Four of these hold the rail of a ceiling robot, so 200 are needed a year. Each joins the rail's flat top, 22 mm wide, to a concrete ceiling 225 mm above it. On the rail, two M6 screws sit on the centreline, 36 mm apart along it. In the ceiling, two M8 anchors stand 54 mm apart across the rail, level with the first M6 screw to within 1 mm. With the robot right under one hanger it carries 260 N downward, and braking adds about 15 N along the rail. The room is dry.

A C folded from one strip of 3 mm galvanised sheet reaches from rail to ceiling with two bends and no welding, and needs no paint in a dry room. It is 80 mm wide, which leaves 13 mm outside each anchor's centre. The foot is 85 mm long, for both M6 screws in line; the top leg needs only 45 mm.

The anchors pull 25.5 mm from the middle of the back's thickness, so 260 N bends the back with 6.6 N m. Its weakest section lies between the upper slots, where about 48 mm of width is left: 72 mm³, or 92 MPa. Braking adds roughly 20 MPa. That stays below the 140 MPa or so at which soft sheet of this grade yields. The back has two columns of 30 x 10 mm slots and a cross slot near the top, and the foot has two longer ones.

The model, in CadQuery:

```python
"""Hanger. Its back lies on z = 0; x runs up from the foot."""

import cadquery as cq

SIDES = (-1, 1)
CLEAR = {2: 2.4, 3: 3.4, 4: 4.5, 5: 5.5, 6: 6.6}  # clearance holes, ISO 273 medium
HANGER_W, HANGER_H, HANGER_FOOT, HANGER_TOP, HANGER_T = 80, 225, 85, 45, 3
HANGER_SLOT, HANGER_SLOT_X, HANGER_PITCH = (30, 10), 27, 52
HANGER_BOLTS, ANCHOR_Y = (28, 64), 27


def channel(width, legs, thick, length):
    """A folded channel: its back on z = 0, legs (left, right) up, inside radius one thickness."""
    left, right = legs
    return (
        cq.Workplane("XZ")
        .polyline([(0, 0), (width, 0), (width, right), (width - thick, right), (width - thick, thick), (thick, thick), (thick, left), (0, left)])
        .close()
        .extrude(length / 2, both=True)
        .edges("|Y and >>Z[1]")
        .fillet(thick)
        .edges("|Y and <Z")
        .fillet(2 * thick)
    )


hanger = channel(HANGER_H, (HANGER_FOOT, HANGER_TOP), HANGER_T, HANGER_W)

back_slots = (
    cq.Workplane("XY")
    .pushPoints([(HANGER_H - 40 - k * HANGER_PITCH, side * HANGER_SLOT_X) for k in range(4) for side in SIDES])
    .slot2D(*HANGER_SLOT)
    .extrude(HANGER_T)
)
cross_slot = (
    cq.Workplane("XY")
    .center(HANGER_H - 22, 0)
    .slot2D(HANGER_SLOT[0] - 6, HANGER_SLOT[1], 90)
    .extrude(HANGER_T)
)
hanger = hanger.cut(back_slots).cut(cross_slot)

foot_bolts = (
    cq.Workplane("YZ")
    .pushPoints([(0, z) for z in HANGER_BOLTS])
    .circle(CLEAR[6] / 2)
    .extrude(HANGER_T)
)
foot_slots = (
    cq.Workplane("YZ")
    .pushPoints([(side * HANGER_SLOT_X, sum(HANGER_BOLTS) / 2 + 4) for side in SIDES])
    .slot2D(HANGER_SLOT[0] + 14, HANGER_SLOT[1], 90)
    .extrude(HANGER_T)
)
hanger = hanger.cut(foot_bolts).cut(foot_slots)

anchors = (
    cq.Workplane("YZ")
    .workplane(offset=HANGER_H)
    .pushPoints([(side * HANGER_SLOT_X, ANCHOR_Y) for side in SIDES])
    .circle(4.5)  # M8 anchors
    .extrude(-HANGER_T)
)
result = hanger.cut(anchors)
```
